Small steel balls run in two rows along the flanks of a gripper jaw, and this part closes the rows at either end of the jaw so that they cannot roll out. Measured from the jaw's underside and centreline, the 3 mm balls are centred 2.4 mm up and 4.2 mm out, an M1.6 screw with a 2.8 mm head sits 4.5 mm up on the centreline, and the seat is 8 mm wide up to a ledge at 4.3 mm, then 3.4 mm wide round the screw; it is 0.6 mm deep at one end and 1 mm at the other. The part travels with the jaw inside an 8.4 mm channel whose walls have the same ball tracks, and passes over a pin that reaches 1.3 mm up; it carries only the push of loose balls, and 20,000 are needed a year.

At 20,000 a year and with hardly any load, this is a flat stamping: 0.3 mm stainless spring strip, pierced and blanked, then tumbled.

Two ears reach 0.7 mm past the ball centres, so a ball cannot slip by. They are only 1.4 mm high and rounded, and run inside the guide's ball tracks without touching. Above the ears the plate is 7.6 mm wide, which clears the 8.4 mm channel.

Its lower edge is 1.7 mm up, 0.4 mm above the pin. The shoulders stop 0.15 mm under the seat's ledge, so the plate cannot turn on its single screw.

The outline is symmetrical about the centreline. One plate therefore fits both ends of the jaw.

The part in OpenSCAD (millimetres):

```openscad
// Stop plate.

$fn = 96;

BODY_LENGTH = 42.5;
GUIDE_HEIGHT = 7.5;
BALL_X = 47.6;  // the loose row has 1.8 of free track, and rolls 1.5 along it
BALL_Y = 4.2;
BASE_PROUD = 1.8;
BASE_HEIGHT = 6.6;
PLATE_SCREW_X = 4.5;  // above the jaw's underside
SEAT_LEDGE = 4.3;
SEAT_R = 1.7;
PLATE_THICK = 0.3;
PLATE_WIDTH = 7.6;
PLATE_PLAY = 0.15;
PLATE_EAR_R = 0.7;
PLATE_HOLE = 1.8;
PLATE_CORNER = 0.2;
JAW_X = BODY_LENGTH + GUIDE_HEIGHT + BASE_PROUD - BASE_HEIGHT;
RACE_X = BALL_X - JAW_X;

// The stop plate's corners as [x, y, radius]; its ears stand in the ball tracks, and its foot passes over the stop pin.
function plate_outline() =
    let (
        shoulder = SEAT_LEDGE - PLATE_PLAY,
        lobe = SEAT_R - PLATE_PLAY,
        edge = PLATE_WIDTH / 2,
        tip = BALL_Y + PLATE_EAR_R,
        ear = PLATE_EAR_R - PLATE_PLAY,
        half = [
            [RACE_X - PLATE_EAR_R, tip, ear],
            [RACE_X + PLATE_EAR_R, tip, ear],
            [RACE_X + PLATE_EAR_R, edge, PLATE_CORNER],
            [shoulder, edge, PLATE_CORNER],
            [shoulder, lobe, PLATE_CORNER],
            [PLATE_SCREW_X + lobe, lobe, lobe - PLATE_PLAY]
        ]
    )
    concat(
        [for (c = half) [c[0], -c[1], c[2]]],
        [for (i = [len(half) - 1 : -1 : 0]) half[i]]
    );

function xy(c) = [c[0], c[1]];
function unit(v) = v / norm(v);

// A polygon with square corners, each rounded to its own radius.
module rounded_polygon(corners) {
    n = len(corners);
    steps = $fn / 4;
    polygon([
        for (i = [0 : n - 1])
            let (
                p = xy(corners[i]),
                r = corners[i][2],
                u = unit(xy(corners[(i + n - 1) % n]) - p),
                v = unit(xy(corners[(i + 1) % n]) - p)
            )
            for (k = [0 : steps])
                let (a = 90 * k / steps)
                p + r * (1 - sin(a)) * u + r * (1 - cos(a)) * v
    ]);
}

module plate() {
    linear_extrude(height = PLATE_THICK)
        difference() {
            rounded_polygon(plate_outline());
            translate([PLATE_SCREW_X, 0])
                circle(d = PLATE_HOLE);
        }
}

plate();
```
